Water has to seep from a shallow tank into the mop cloth pressed against its underside, slowly and without a pump or valve. The tank has two outlets, each a straight round hole of 5.7 mm through 3.5 mm of plastic. That is a 2 mm floor with a 1.5 mm collar inside the tank. Design what goes into the hole. It must stay put by itself, end flush with the underside so that it touches the cloth, and go in from below. The water is plain tap water. At two per robot we need 200,000 a year.

Felt carries water through its fibres and slows it at the same time, so one plain plug serves as outlet and metering. It is punched from 5 mm sheet with a steel-rule die.

The diameter is 6.5 mm for a 5.7 mm hole. The 0.8 mm of squeeze holds it without glue and stops water from running past its side. Set flush with the underside, it stands 1.5 mm above the collar, so water reaches its flank as well as its end. The last 1.5 mm of water, below the collar's rim, stays in the tank. The flow depends on the felt's density, which has to be settled by a drip test.

The model, in build123d:

```python
"""Wick."""

from build123d import *

DRAFT = 1


def discs(points, d):
    with BuildSketch() as outline:
        with Locations(*points):
            Circle(d / 2)
    return outline.sketch


def drafted(outline, z0, z1, angle=DRAFT):
    """Solids that have this outline at z0 and narrow toward z1."""
    solids = []
    for face in [f for part in (outline if isinstance(outline, list) else [outline]) for f in part.faces()]:
        solid = Solid.extrude(face.moved(Location((0, 0, z0))), Vector(0, 0, z1 - z0))
        if angle:
            solid = solid.draft([f for f in solid.faces() if abs(f.normal_at().Z) < 0.5], Plane((0, 0, z0), z_dir=(0, 0, z1 - z0)), angle)
        solids.append(solid)
    return solids


def pad(outline, z0, z1, angle=0):
    add(drafted(outline, z0, z1, angle))


with BuildPart() as wick:
    pad(discs([(0, 0)], 6.5), 0, 5)

result = wick.part
```
